- The point by which a small boat is towed, moored and hauled up a slip.
- Pull: up to 1.2 kN, the weight of the laden boat, forward or to either side.
- It sits on the stem, which is straight over at least 150 mm there and has a nose radius of 45 mm. The stem is a 6 mm polyethylene skin backed by foam.
- A 6 mm vent hole in the stem, at the middle of the eye's seat, must end up closed for good.
- Takes a rope or a shackle pin of up to 20 mm, passed from side to side.
- Salt water, sun, knocks against quays.
- 60 a year.

A bolt would need a backing plate inside a closed, foamed skin. A weld needs none and closes the vent as well, so the eye is HDPE, routed from 19 mm sheet. It stands on a saddle of 15 mm HDPE, bent hot over a former of the stem's shape. The eye is welded to the saddle first, and then the saddle to the stem, all round.

The foot is 100 mm long and 19 mm wide. On the saddle's crown, of 60 mm radius, its edges stand about 0.8 mm off, which the weld bead fills. The 6 mm vent lies under the middle of the saddle, whose weld shuts it in.

The hole is 22 mm, 26 mm above the foot, with at least 15 mm of material all round. Reckoned with that least width on both sides of the hole, the section is 2 x 15 x 19 = 570 mm2, so 1.2 kN gives 2.1 MPa. A rope that pulls sideways bears on the limb outside the hole, whose middle is 46 mm above the foot, and bends the foot: 1,200 x 46 / 6,017 mm3 = 9 MPa, which the eye itself bears. The flanks slope to a top of 26 mm radius, which gives a quay little to catch.

The skin doesn't bear the sideways pull without the saddle. Reckoned as a flat strip as long as the foot, it takes half the moment on each side: 27,600 / (100 x 6 x 6 / 6) = 46 MPa, nearly twice HDPE's yield stress of about 25 MPa. The nose's curve and the foam ease that, but not surely enough. So the saddle is 150 mm long and reaches 112 mm down each side, measured round from the stem's middle. Behind the nose the hull's sides fall away at 41 degrees, and the saddle lies flat on them. Its two upper corners are sawn off after bending, because the hull curves away there and would leave them up to 17 mm off.

The saddle lifts the eye by its own 15 mm, so the lever on the hull is 61 mm and the moment 1,200 x 61 = 73,200 N mm. That bends the saddle at 73,200 / 5,625 mm3 = 13 MPa, about half of HDPE's yield stress. The side that is pressed down leans on the foam with its flat part, 9,400 mm2, whose middle has a lever of 66 mm about the stem: 73,200 / 66 = 1.1 kN, which is 0.12 MPa, about two thirds of what crushes the foam. The skin on the other side holds the saddle by a pull along itself of at most 1.1 + 1.2 = 2.3 kN, which is 4.4 MPa on the 87 x 6 mm at the saddle's edge.

The part in CadQuery (millimetres):

```python
"""Bow eye on its saddle. x runs up along the stem from the foot's middle, y out from the stem, z across the boat."""

import cadquery as cq

BOW_EYE_HALF, BOW_EYE_HOLE, BOW_EYE_Y, BOW_EYE_T = [(50, 14), (50, 19), (0, 87)], 22, 41, 19  # the foot is at 15, on the saddle; the 1 mm below it is weld
BOW_EYE_R = 26
SADDLE_SECTION = [(0, 14.6), (90, -63.6), (99.8, -52.3), (0, 34.5)]  # across and out: 15 mm sheet, bent over the stem's nose
SADDLE_INNER_R, SADDLE_OUTER_R = 45, 60
SADDLE_FRONT = [(105, -75), (105, -3), (27, 75)]  # across and up the stem: no upper corners, since the hull curves away there


def both_sides(rows):
    """An outline from its half at +x, mirrored about x = 0."""
    return rows + [(-x, y) for x, y in rows[::-1] if x]


MIDDLE = BOW_EYE_T / 2

saddle = (
    cq.Workplane(cq.Plane(origin=(-100, 0, MIDDLE), xDir=(0, 0, 1), normal=(-1, 0, 0)))
    .polyline(both_sides(SADDLE_SECTION)).close()
    .extrude(-200)
    .edges(cq.selectors.NearestToPointSelector((0, SADDLE_SECTION[0][1], MIDDLE)))
    .fillet(SADDLE_INNER_R)
    .edges(cq.selectors.NearestToPointSelector((0, SADDLE_SECTION[-1][1], MIDDLE)))
    .fillet(SADDLE_OUTER_R)
)
front = (
    cq.Workplane(cq.Plane(origin=(0, -100, MIDDLE), xDir=(0, 0, 1), normal=(0, 1, 0)))
    .polyline(both_sides(SADDLE_FRONT)).close()
    .extrude(200)
)

eye = (
    cq.Workplane("XY")
    .polyline(both_sides(BOW_EYE_HALF)).close()
    .extrude(BOW_EYE_T)
    .edges("|Z and >Y").fillet(BOW_EYE_R)
    .faces(">Z").workplane(origin=(0, BOW_EYE_Y, 0))
    .hole(BOW_EYE_HOLE)
)

result = saddle.intersect(front).union(eye)
```
